- Drives the toothed track of a pool robot, straight from the motor's output shaft.
- Distances run outward from the shaft's shoulder, z 0.
- Shaft: 11 mm across with two flats 7 mm apart, from z 0 to 11. It is steel, and the pulley slides on by hand.
- A ball bearing on a fixed post, 28 mm outside and 7 mm wide, supports the pulley's outer end. Its inner face is at z 13, and it goes in from outside. A shoulder on the post, at z 20.3, stops it from moving outward.
- Track: from z 2 to 28, band 3 mm thick, 11 mm pitch, teeth 3.5 mm high, 5.2 mm wide at the root and 3.2 at the tip. Fourteen teeth give the right speed.
- Torque 2.7 N m, peak 4.6 N m, both ways, at 72 rpm.
- Chlorinated water, no lubricant; 30,000 a year.

With 14 teeth at 11 mm pitch, the pitch radius is 24.5 mm and the rated pull 2.7 / 0.0245 = 110 N. Moulded acetal carries that and needs no grease.

The bore copies the shaft's two flats. At the peak of 4.6 N m they press on the plastic with about 40 MPa at their outer edges, which acetal bears. No screw is needed, since the outer bearing keeps the pulley in place.

The bearing's seat is a thin sleeve that stands free of the toothed rim. It can spread a little as the bearing snaps in behind a 0.3 mm bead. The seat itself is 0.08 mm tight.

A 2 mm flange guides the track on the inner side. Between hub and rim the pulley is hollow, with seven ribs to pass the torque. The mould parts at the flange, and a pin in the half on the shaft's side forms the bore, which widens that way. The bead is an undercut, and the steel in the gap round the sleeve keeps the sleeve from spreading. So the core that forms the seat must travel with the pulley for 10 mm, until the sleeve is clear of that steel, and only then be drawn out past the bead.

CAD program (CadQuery, mm):

```python
"""Pulley, driven by two flats."""

import math
import cadquery as cq

DRAFT = 0.7
TRACK_X = 173
TRACK_W = 26
BAND = 3
TOOTH, PITCH, PULLEY_TEETH = (5.2, 3.2, 3.5), 11, 14  # a tooth has root, tip and height
PULLEY_R = PULLEY_TEETH * PITCH / 2 / math.pi  # pitch radius
WET_D = 28
WET_W = 7
PULLEY_BEARING_X = 184
TIGHT = 0.08
BEAD = 0.3
PULLEY_HUB_X = 171
SHAFT_END_X = 182
PULLEY_HUB_L = SHAFT_END_X - PULLEY_HUB_X
SHAFT_D = 12
SHAFT_TIP = 11
SHAFT_FLATS = 7


def tan(degrees):
    return math.tan(math.radians(degrees))


def turned(points):
    """Points (radius, z) revolved about z."""
    return cq.Workplane("XZ").polyline(points).close().revolve(360, (0, 0, 0), (0, 1, 0))


def tapered_block(at, low, high, length):
    """A block that rises from the middle of its low rectangle to its high one."""
    return (
        cq.Workplane("XY", origin=at)
        .rect(*low)
        .workplane(offset=length)
        .rect(*high)
        .loft(ruled=True)
    )


def tooth_corners(play, back, root, by=0):
    """A groove for a tooth at +x, that reaches back behind its root line, with its sides moved outward."""
    wide, tip, high = TOOTH
    flare = (wide - tip) / 2 / high
    floor = root - high - play
    slope = ((wide - tip) / 2 + back * flare) / (root + back - floor)
    x1, x2 = floor - by, root + back + by
    y1, y2 = (tip / 2 + play + slope * (x - floor) + by * math.hypot(1, slope) for x in (x1, x2))
    return [(x2, -y2), (x2, y2), (x1, y1), (x1, -y1)]


def wet_seat(z):
    """Half the section of the pocket for a wet bearing, from its mouth inward: a lead-in, the bead, the seat, and the shoulder at z."""
    r, top = (WET_D - TIGHT) / 2, z + WET_W
    return [(r + 0.2, top + 1), (r - BEAD, top + 0.3), (r - BEAD, top + 0.15), (r, top - 0.05), (r, z), (r - 1.6, z)]


# z = 0 is the hub's inner face
drum, seat, hub = TRACK_X - PULLEY_HUB_X, PULLEY_BEARING_X - PULLEY_HUB_X, PULLEY_HUB_L
top, r = drum + TRACK_W, (WET_D - TIGHT) / 2

# the seat of the track, with its flange
track_r, flange_r = PULLEY_R - BAND / 2, PULLEY_R + 2.5
widening = TRACK_W * tan(0.55)
pulley = turned([(0, 0), (flange_r, 0), (flange_r, drum), (track_r, drum), (track_r - widening, top), (0, top)])

groove = (
    cq.Workplane("XY", origin=(0, 0, drum))
    .polyline(tooth_corners(0.3, 1, track_r))
    .close()
    .workplane(offset=TRACK_W)
    .polyline(tooth_corners(0.3, 1, track_r, widening))
    .close()
    .loft(ruled=True)
)
for k in range(PULLEY_TEETH):
    pulley = pulley.cut(groove.rotate((0, 0, 0), (0, 0, 1), 360 * k / PULLEY_TEETH))

# the bearing's pocket, and the hollow around the hub
pulley = pulley.cut(
    turned([(0, hub), (r - 1.7, hub), *wet_seat(seat)[::-1], (15.9, seat + WET_W + 1), (16.05, hub), (17.3, hub), (17.5, top), (0, top)])
)
pulley = pulley.cut(turned([(8.5, 0), (17.5, 0), (17.3, hub - 2.8), (8.7, hub - 2.8)]))

# ribs
rib_l, rib_w, rib_h = 18 - 7.5, 2, hub - 2.5
narrowing = 2 * rib_h * tan(DRAFT)
rib = tapered_block(((7.5 + 18) / 2, 0, 0.5), (rib_l - narrowing, rib_w - narrowing), (rib_l, rib_w), rib_h)
for k in range(PULLEY_TEETH // 2):
    pulley = pulley.union(rib.rotate((0, 0, 0), (0, 0, 1), 360 * k / (PULLEY_TEETH // 2)))

# the bore, with two flats
bore_r = SHAFT_TIP / 2 + 0.03
flats, reach = SHAFT_FLATS + 0.06, 2 * SHAFT_D
spread = 2 * hub * tan(0.55)
bore = turned([(0, 0), (bore_r + hub * tan(DRAFT), 0), (bore_r, hub), (0, hub)]).intersect(
    tapered_block((0, 0, 0), (flats + spread, reach + spread), (flats, reach), hub)
)

result = pulley.cut(bore)
```
